We need the part that holds a robot's front safety edge out ahead of the chassis. Datum: the end wall's outer face, in the middle, at the part's upper limit; x forward, z up, mm. The wall is flat to y ±107 and has M6 threads at (y ±88, z -18) and (±32, -43). A cable gland with a 17 mm washer sits at y 0, z -24.

The edge's line is straight at x 107 to y ±90, then curves back at radius 370 to y ±240. A 3 mm band, 28 high, will be welded under the part, 2 mm behind that line, and two 3 mm ribs at y ±60. The tyres reach x 40 between y 167 and 245, the right one x 42.5 when its axle is slid forward to tension the chain, and must stay clear.

The robot can push with 750 N against an obstacle, anywhere along the line. Outdoors; hands reach the edges. 200 a year.

The part is a 3 mm sheet of 5052-H32, with a strip of the same sheet under each wing against twisting. This alloy both bends and welds: the laser cuts the curved front line, and a single bend turns down the flange that meets the wall.

The flange is 216 mm wide, about as wide as the wall's flat, and 56 mm deep, which leaves 13 mm below the lower screws. A 20 mm hole lets it pass over the gland's washer.

Beyond the flange the sheet narrows to two wings. From y 178 outward their rear edges lie at x 57, at least 14 mm ahead of the tyres; they pass the tyres' inner corner by 6 mm. At y 178 the wing is 39 mm deep, and it tapers from there to 20 mm at the tip, where it ends square to the front line. 750 N on the tip, 62 mm further out, gives 46 N m there and about 60 MPa in the plane of the sheet, before the welded band helps.

But the push acts at the band's mid-height, 15.5 mm below the middle of the sheet, and so also twists the wing with 11.6 N m. Sheet and band alone, together 67 mm of 3 mm section, would carry 58 MPa of shear. That equals 100 MPa of tension, and beside the weld this alloy yields at 65 MPa: a full push on the tip could leave the wing twisted. So a 3 mm strip runs under each wing, from the rib to 3 mm short of the tip. It slants from just above the band's lower edge up to the sheet 12 mm behind the band, and closes a section of 170 mm². The shear is then 11.6 N m / (2 x 170 mm² x 3 mm) = 11 MPa, which equals 20 MPa of tension. Together with the 60 MPa of bending that makes 63 MPa, still without the band's help in bending.

The strip is cut as an arc and rolled to the band's curve. It is welded to sheet, band and rib after these are joined, because it covers the band's weld to the sheet. Its outer end stays open, so that water runs out.

The long edges that a hand meets are broken by 0.3 mm, and so are the strips' outer ends. That alone would leave the upright edges at the corners sharp, so all outer corners of the wings and the flange are rounded to 2 mm in the laser's outline. The square ends also spare the hand the points of 40° that wings tapered right out would have.

CAD program (CadQuery, mm):

```python
"""Front shelf."""

import math
import cadquery as cq

CLEAR = {3: 3.4, 4: 4.5, 5: 5.5, 6: 6.6, 8: 9.0}
EDGE_BREAK, FINGER_D = 0.3, 12  # long sheets are brushed along every cut edge that a finger meets
SHELF_Z, SHELF_T, SHELF_DEPTH, SHELF_Y = 168, 3, (107, 64), 240  # depth at front and rear
SHELF_ROOT, SHELF_DROP, SHELF_STRAIGHT, SHELF_R = 108, 56, 90, 370
BEND_R = 4  # inside
CORNER_R = 2  # outer corners, in the laser's outline
STRIP_Y, STRIP = 62, [(-17, -3), (-13.7, -3), (-5, -21.85), (-5, -29)]  # where it starts, beside the rib; its section, from the shelf's edge (the band's back is at -5)
BUMPER_SCREWS = [(s * y, z) for s in (-1, 1) for y, z in ((88, -18), (32, -43))]
EDGE_CABLE_Z = SHELF_Z - 24

SHELF_SWEEP = math.asin((SHELF_Y - SHELF_STRAIGHT) / SHELF_R)


def shelf(depth):
    bend = BEND_R + SHELF_T
    plate = (
        cq.Workplane("XZ", origin=(0, SHELF_ROOT, 0))
        .moveTo(20, 0)
        .lineTo(bend, 0)
        .tangentArcPoint((0, -bend), relative=False)
        .lineTo(0, -SHELF_DROP)
        .lineTo(SHELF_T, -SHELF_DROP)
        .lineTo(SHELF_T, -bend)
        .tangentArcPoint((bend, -SHELF_T), relative=False)
        .lineTo(20, -SHELF_T)
        .close()
        .extrude(2 * SHELF_ROOT)
        .edges("|X").edges("<Z").fillet(CORNER_R)
    )

    tip_x = depth - SHELF_R * (1 - math.cos(SHELF_SWEEP))
    mid_x = depth - SHELF_R * (1 - math.cos(SHELF_SWEEP / 2))
    mid_y = SHELF_STRAIGHT + SHELF_R * math.sin(SHELF_SWEEP / 2)
    wings = (
        cq.Workplane("XY")
        .moveTo(tip_x, -SHELF_Y)
        .threePointArc((mid_x, -mid_y), (depth, -SHELF_STRAIGHT))
        .lineTo(depth, SHELF_STRAIGHT)
        .threePointArc((mid_x, mid_y), (tip_x, SHELF_Y))
        .lineTo(depth - 50, 232)
        .lineTo(depth - 50, 178)
        .lineTo(10, SHELF_ROOT)
        .lineTo(10, -SHELF_ROOT)
        .lineTo(depth - 50, -178)
        .lineTo(depth - 50, -232)
        .close()
        .extrude(-SHELF_T)
        .edges("|Z").filter(lambda e: abs(e.Center().y) > 200).fillet(CORNER_R)
    )

    screws = cq.Workplane("YZ").pushPoints(BUMPER_SCREWS).circle(CLEAR[6] / 2).extrude(SHELF_T)
    cable = cq.Workplane("YZ").center(0, EDGE_CABLE_Z - SHELF_Z).circle(10).extrude(SHELF_T)
    return plate.union(wings).cut(screws).cut(cable)


def finger_edge(e):
    """True for the outline and the large opening, on both sides of the sheet."""
    c = e.Center()
    across_sheet = abs(c.x - SHELF_T / 2) < 0.01 or abs(c.z + SHELF_T / 2) < 0.01
    bend_line = abs(e.Length() - 2 * SHELF_ROOT) < 0.01
    small_hole = e.IsClosed() and e.Length() < math.pi * FINGER_D
    return not (across_sheet or bend_line or small_hole)


def wing_strip(depth):
    """Closes the section of the wing on +y against twisting; its long edges are drawn as the welds fill them."""
    section = [(depth + x, z) for x, z in STRIP]
    start = cq.Workplane("XZ", origin=(0, SHELF_STRAIGHT, 0))
    straight = start.polyline(section).close().extrude(SHELF_STRAIGHT - STRIP_Y)
    curved = (
        cq.Workplane("XZ", origin=(0, SHELF_STRAIGHT, 0))
        .polyline(section)
        .close()
        .revolve(math.degrees(SHELF_SWEEP) - 0.5, (depth - SHELF_R, 0), (depth - SHELF_R, 1))
    )
    return (
        straight.union(curved)
        .faces(">Y").edges().filter(lambda e: e.Length() > 10)
        .chamfer(EDGE_BREAK)
    )


sheet = shelf(SHELF_DEPTH[0]).edges().filter(finger_edge).chamfer(EDGE_BREAK)
strip = wing_strip(SHELF_DEPTH[0])

result = sheet.union(strip).union(strip.mirror("XZ"))
```
